A latch bar slides up and down inside each high-voltage door of an indoor switchgear panel and hooks behind the frame. Design the guide that keeps the bar on the door; there are eight in a panel, so 16,000 a year.

Each guide goes on an M8 stud that stands 12 mm out of the door's sheet. The bar is 3 mm thick and has an upright slot 12.3 mm wide at each stud. It moves 25.5 mm. Coating and weld distortion call for at least 0.5 mm of free play across its thickness.

In an internal arc the bar pulls away from the door with up to 5 kN at one guide. A flange of the bar leaves a radius of 14 mm round the stud, and the frame is 25 mm from the sheet.

One piece can be spacer, slide and nut: a shoulder nut, turned from 22 mm hexagon bar on a bar lathe. At this volume free-cutting steel 11SMnPb30 pays, and it is zinc plated.

The shoulder is 12 mm in diameter, 0.3 mm less than the slot, and 3.8 mm long. It tightens against the door and leaves the bar 0.8 mm of play, however hard the nut is turned.

The hexagon overlaps the slot by (22 - 12.3) / 2 = 4.85 mm a side, so 5 kN presses on it with less than 50 MPa. Its corners reach 12.7 mm from the stud, inside the flange. The whole nut is 11 mm high and threaded M8 right through, which uses all but 1 mm of the stud.

The part in build123d (millimetres):

```python
"""Latch guide."""

import math
from build123d import *

PLATE = 3
LATCH_PLAY = 0.8  # under the hexagon, for the bar's coating and weld distortion
X, Y, Z = Vector(1, 0, 0), Vector(0, 1, 0), Vector(0, 0, 1)
CUT = Mode.SUBTRACT
PLANES = {"x": (Plane.YZ, X), "y": (Plane.XZ, Y), "z": (Plane.XY, Z)}


def raise_sketch(sketch, axis, start, end, mode=Mode.ADD, draft=0):
    plane, way = PLANES[axis]
    way_out = way * math.copysign(1, end - start)
    faces = (Pos(way * start) * (plane * sketch)).faces()
    extrude(Sketch([f if f.normal_at().dot(way_out) > 0 else -f for f in faces]), amount=abs(end - start), dir=way_out, taper=draft, mode=mode)


def rod(axis, d, start, end, centres=((0, 0),), mode=Mode.ADD, draft=0):
    with BuildSketch(mode=Mode.PRIVATE) as sketch, Locations(*centres):
        Circle(d / 2)
    raise_sketch(sketch.sketch, axis, start, end, mode, draft)


def bore(axis, d, start, end, centres=((0, 0),)):
    rod(axis, d, start, end, centres, CUT)


def hexagon(axis, flats, start, end, centres=((0, 0),), mode=Mode.ADD, turn=30):
    with BuildSketch(mode=Mode.PRIVATE) as sketch, Locations(*centres):
        RegularPolygon(flats / 2, 6, major_radius=False, rotation=turn)
    raise_sketch(sketch.sketch, axis, start, end, mode)


with BuildPart() as guide:  # a shoulder nut
    rod("y", 12, 0, PLATE + LATCH_PLAY)
    hexagon("y", 22, PLATE + LATCH_PLAY, 11)
    bore("y", 8, 0, 11)

result = guide.part
```
